- A turn axis works over ±185°, so no fixed post can stop it. This part must let its dog pass 180°, then stop it softly either way.
- Heights are from the reducer's 115 mm flange, angles from the part's mid position.
- It swings round the reducer's 90 mm body. Twelve screw heads, 7 wide and 4 high, stand on a 102 mm circle. A 100 mm drum foot turns 12 mm up.
- Dog: radial 10 mm steel pin, 22 mm up, tip at radius 72; at 180° when the axis is at zero.
- Absorbers: on tangents of radius 70 at ±54°, 4 mm up. Buttons start 4.8 mm before the tangent points; fixed blocks stand 6.7 mm past them.
- Sensor beams: radius 66.5, slots 6.5 to 11.5 mm up. The one at 170° clears at 25° of swing; the one at 137° darkens at 8° clockwise.
- A centring spring pulls outward at 0°, radius 62, from below.
- Load: 11 J (estimated) over 11.5 mm, plus 68 N m at 70 mm: 1.9 kN.
- 150 a year.

The stop itself has to swing, so it is a ring round the reducer, with a nose for the dog and a lug for the absorbers.

- **Nose.** The dog meets it at 162°. Another 25° of swing trips the limit sensor at 187°, just past the working range.
- **Flanks parallel to the dog.** The pin bears along about 14 mm. It pushes with 1.93 × 70/62 = 2.18 kN, or 156 N/mm. Contact pressure is √(156 × 59,700/(π × 5)) = 770 MPa. That would dent 6061, which yields near 1.8 × 275 = 495 MPa; 7075 stands about 900.
- **Nose on the lug.** The push goes through the solid lug to the absorber, but not in one line: the two forces lie 27 to 36° apart, and the dog bears 18 mm higher. So the ring does more than guide. It holds 1.0 to 1.3 kN against the reducer's body, and about 37 N m of tilt between flange and drum foot. By a rough sum that brings it to 240 MPa beside the lug, about half of 7075's yield.
- **Round lug, 18 mm radius.** Contact stays within 2 mm of the button's middle through the stroke. At 16 mm high, it passes 1 mm under the dog.
- **Recess below, 5 mm deep.** It clears the screw heads by 1 mm.
- **Vane, 50° wide and 1.5 mm thick.** It works both sensors.

Milled from plate; hard anodising resists wear on the bore and flanks.

The part in CadQuery (millimetres):

```python
"""Stop pawl. Turns, greased, on the turn reducer's body, shut in by the drum's foot. The dog pushes its nose; its round lug meets an absorber squarely
all through the stroke, and its vane works the limit and the side sensor."""

import math
import cadquery as cq

FIT = 0.03
TURN_REDUCER_FLANGE, TURN_REDUCER_BODY = 9, 90  # hollow strain wave unit, size 25
DRUM_FOOT_D = 100
DOG_D = 10
FLAG_T = 1.5
FLAG_R = 71
TURN_HOME_ANGLE = 215
PAWL_ANGLE = 45
TURN_LIMIT = 187
PAWL_D = 118
PAWL_BORE = TURN_REDUCER_BODY + 0.3
PAWL_T = 11.5
PAWL_RECESS = (111, 5)
PAWL_FILLET = 6
PAWL_RISE, LUG_R, LUG_D, LUG_H, LUG_HEEL = TURN_REDUCER_FLANGE, 72, 36, 16, DRUM_FOOT_D / 2 + 2  # it lies on the reducer's flange
NOSE_SPAN, NOSE_HALF, NOSE_H = (54, 70), 18, 25  # the dog lies along either flank, between these radii
VANE_RISE, VANE_HALF = 17.25, TURN_LIMIT - 180 + NOSE_HALF
HOOK_PIN_D = 3
HOOK_PIN_HOLE = 10.5
HOOK_ARM = 62


def drill(d, depth, x=0):
    return cq.Workplane("XY").center(x, 0).circle(d / 2).extrude(depth)


def sector(r, half_angle, thickness):
    x, y = r * math.cos(math.radians(half_angle)), r * math.sin(math.radians(half_angle))
    return cq.Workplane("XY").lineTo(x, -y).threePointArc((r, 0), (x, y)).close().extrude(thickness)


def pawl_plate(thickness, vane=False):
    plate = cq.Workplane("XY").circle(PAWL_D / 2).extrude(thickness)
    plate = plate.union(cq.Workplane("XY").center(LUG_R, 0).circle(LUG_D / 2).extrude(thickness))
    if vane:
        plate = plate.union(sector(FLAG_R, VANE_HALF, thickness).rotate((0, 0, 0), (0, 0, 1), TURN_HOME_ANGLE - PAWL_ANGLE))
    return (
        plate.edges("|Z")
        .filter(lambda corner: math.hypot(corner.Center().x, corner.Center().y) < PAWL_D / 2 + FIT)
        .fillet(PAWL_FILLET)
    )


nose_angle = math.radians(NOSE_HALF)
flank = [
    (
        r * math.cos(nose_angle) + DOG_D / 2 * math.sin(nose_angle),
        r * math.sin(nose_angle) - DOG_D / 2 * math.cos(nose_angle),
    )
    for r in NOSE_SPAN
]

lug = pawl_plate(LUG_H).intersect(
    cq.Workplane("XY", origin=(LUG_HEEL, 0, 0)).box(PAWL_D, PAWL_D, LUG_H, centered=(False, True, False))
)
nose = (
    cq.Workplane("XY")
    .polyline([(x, -y) for x, y in flank] + flank[::-1])
    .close()
    .extrude(NOSE_H)
    .edges("|Z")
    .fillet(1)
)

pawl = (
    pawl_plate(PAWL_T)
    .union(pawl_plate(FLAG_T, vane=True).translate((0, 0, VANE_RISE - PAWL_RISE)))
    .union(lug)
    .union(nose)
    .cut(drill(PAWL_BORE, NOSE_H))
    .cut(drill(*PAWL_RECESS))  # over the reducer's screws
    .cut(drill(HOOK_PIN_D, HOOK_PIN_HOLE, HOOK_ARM))
)

result = pawl
```
